This frame holds a roll-fed air filter and pulls forward out of a chiller. Origin: cabinet centre x, front y, floor z.
- Steel bulkhead, y = 72 to 73.5: air window 266 x 288 mm centred at z = 238, which carries the frame. Screw heads 7.6 x 2.2 mm stand on it at x = ±145, z = 118 and 358.
- Spindles 300 mm long at y = 36, z = 126 and 394; 17 mm journals from x = ±150 to ±155; rolls up to 45 mm.
- Web 295 mm wide, laid flat by two 6 mm rods at y = 65.6, z = 108 and 385. No air may bypass it.
- Leaf spring: seat y = 63.5, 2.9 mm tapping screws at x = 0 and ±110, z = 84.
- Magnets 12 x 3 mm at x = ±100, z = 400, against the bulkhead.
- Room: y = 2 to 79, z = 72.5 to 425, x = ±155.
- Up to 80 N on each spindle journal; withdrawal 55 N.
- 2,000 yearly.

An open tray takes the rolls, rods and spring in one piece, so I mould it in ABS with 3 mm walls and 1 degree of draft. At this volume one tool replaces a bent and riveted frame.

On the back a rim of 265.4 x 287.4 mm enters the bulkhead's window by 4.5 mm. It has 0.3 mm of play a side and tapers by 3 degrees to find its way in. The rim carries the weight, so the magnets only hold the frame shut.

Bars 2.5 to 3.6 mm wide split the opening into six panes, which keep the web from bellying into the coil. The openings in the tray's floor run from z = 113 to 379, inside the two rods, so the web covers them fully.

Spindle holes are 17.4 mm for free running. 80 N on 17 x 3 mm is 1.6 MPa, so plain ABS serves as the bearing. These and the rod holes need side slides in the tool. Four 9.5 mm holes clear the screw heads.

The part in FreeCAD (millimetres):

```python
"""Cassette frame."""

from math import radians, sqrt, tan
import FreeCAD as App
import Part
from FreeCAD import Vector

RIGHT, BACK = Vector(1, 0, 0), Vector(0, 1, 0)
LEFT, FRONT = -RIGHT, -BACK
SIDES = (-1, 1)
WALL_Y = 72  # bulkhead's front face
ROLL_Z = 126
TAKE_Z = 394
WEB_T = 0.2
SPINDLE_Y = 36
CASSETTE_HALF, CASSETTE_Z, CASSETTE_DEEP, CASSETTE_WALL, CASSETTE_RIM = 153.5, (74, 421.5), 60, 3, 4.5
JOURNAL = 17
LEAF_ROOT = (63.5, 94)
LEAF_SCREW_Z = 84
MAGNETS = [Vector(s * 100, WALL_Y, 400) for s in SIDES]
GUIDE_D, GUIDE_Z, PANES, BAR = 6, (108, 385), 6, 2.5  # two rods lay the web on the barred window
GUIDES = [Vector(-CASSETTE_HALF, WALL_Y - CASSETTE_WALL - 2 * WEB_T - GUIDE_D / 2, z) for z in GUIDE_Z]
COIL = Vector(0, 123, 238)
COIL_SCREW_X = 145
COIL_SCREW_Z = 120
WINDOW = (266, 288)
COIL_SEATS = [(s * COIL_SCREW_X, COIL.z + t * COIL_SCREW_Z) for s in SIDES for t in SIDES]
PILOT = {3.5: 2.8, 2.9: 2.3}


def rods(points, way, d, length):
    return [Part.makeCylinder(d / 2, length, p, way) for p in points]


def rounded(w, h, r, at):
    """Upright rounded rectangle, centred on a point."""
    x, z = w / 2, h / 2
    k = r * (1 - sqrt(0.5))

    def p(px, pz):
        return at + Vector(px, 0, pz)

    return Part.Wire([
        Part.LineSegment(p(r - x, -z), p(x - r, -z)).toShape(),
        Part.Arc(p(x - r, -z), p(x - k, k - z), p(x, r - z)).toShape(),
        Part.LineSegment(p(x, r - z), p(x, z - r)).toShape(),
        Part.Arc(p(x, z - r), p(x - k, z - k), p(x - r, z)).toShape(),
        Part.LineSegment(p(x - r, z), p(r - x, z)).toShape(),
        Part.Arc(p(r - x, z), p(k - x, z - k), p(-x, z - r)).toShape(),
        Part.LineSegment(p(-x, z - r), p(-x, r - z)).toShape(),
        Part.Arc(p(-x, r - z), p(k - x, k - z), p(r - x, -z)).toShape(),
    ])


def drafted(w, h, r, at, way, depth, taper):
    """Rounded block that narrows along its way by the taper angle."""
    inset = depth * tan(radians(taper))
    start = rounded(w, h, r, at)
    end = rounded(w - 2 * inset, h - 2 * inset, r - inset, at + way * depth)
    return Part.makeLoft([start, end], True, True)


w, h, mid, t = 2 * CASSETTE_HALF, CASSETTE_Z[1] - CASSETTE_Z[0], sum(CASSETTE_Z) / 2, CASSETTE_WALL
rim = Vector(0, WALL_Y, COIL.z)  # this rim enters the bulkhead's window
pitch, sill = (WINDOW[0] - 5 + BAR) / PANES, GUIDE_Z[0] + 2 - COIL.z + WINDOW[1] / 2

frame = drafted(w, h, 5, Vector(0, WALL_Y, mid), FRONT, CASSETTE_DEEP, -1)
frame = frame.cut(drafted(w - 2 * t, h - 2 * t, 2.5, Vector(0, WALL_Y - t, mid), FRONT, CASSETTE_DEEP, -1))

bosses = [Vector(x, LEAF_ROOT[0], LEAF_SCREW_Z) for x in (-110, 0, 110)]
adds = [drafted(WINDOW[0] - 0.6, WINDOW[1] - 0.6, 5, rim, BACK, CASSETTE_RIM, 3)]
adds += rods([p + FRONT * t for p in MAGNETS], FRONT, 16, 2.5)
adds += [Part.makeCone(3, 3.1, WALL_Y - t - LEAF_ROOT[0], p, BACK) for p in bosses]
frame = frame.fuse(adds).removeSplitter()

for x in [(k - (PANES - 1) / 2) * pitch for k in range(PANES)]:
    frame = frame.cut(drafted(pitch - BAR, WINDOW[1] - 5, 3, rim + Vector(x, CASSETTE_RIM, 0), FRONT, CASSETTE_RIM, 1))
    frame = frame.cut(drafted(pitch - BAR - 1, WINDOW[1] - 6 - sill, 3, rim + Vector(x, 0, sill / 2), FRONT, t, 1))

holes = rods([p + LEFT for p in GUIDES], RIGHT, GUIDE_D + 0.1, w + 2)
holes += rods([Vector(x, WALL_Y, z) for x, z in COIL_SEATS], FRONT, 9.5, t)
holes += rods(MAGNETS, FRONT, 12.1, 3)
holes += rods(bosses, BACK, PILOT[2.9], WALL_Y - LEAF_ROOT[0])
holes += rods([Vector(-w, SPINDLE_Y, z) for z in (ROLL_Z, TAKE_Z)], RIGHT, JOURNAL + 0.4, 2 * w)
frame = frame.cut(holes).removeSplitter()

result = frame
Part.show(result)
```
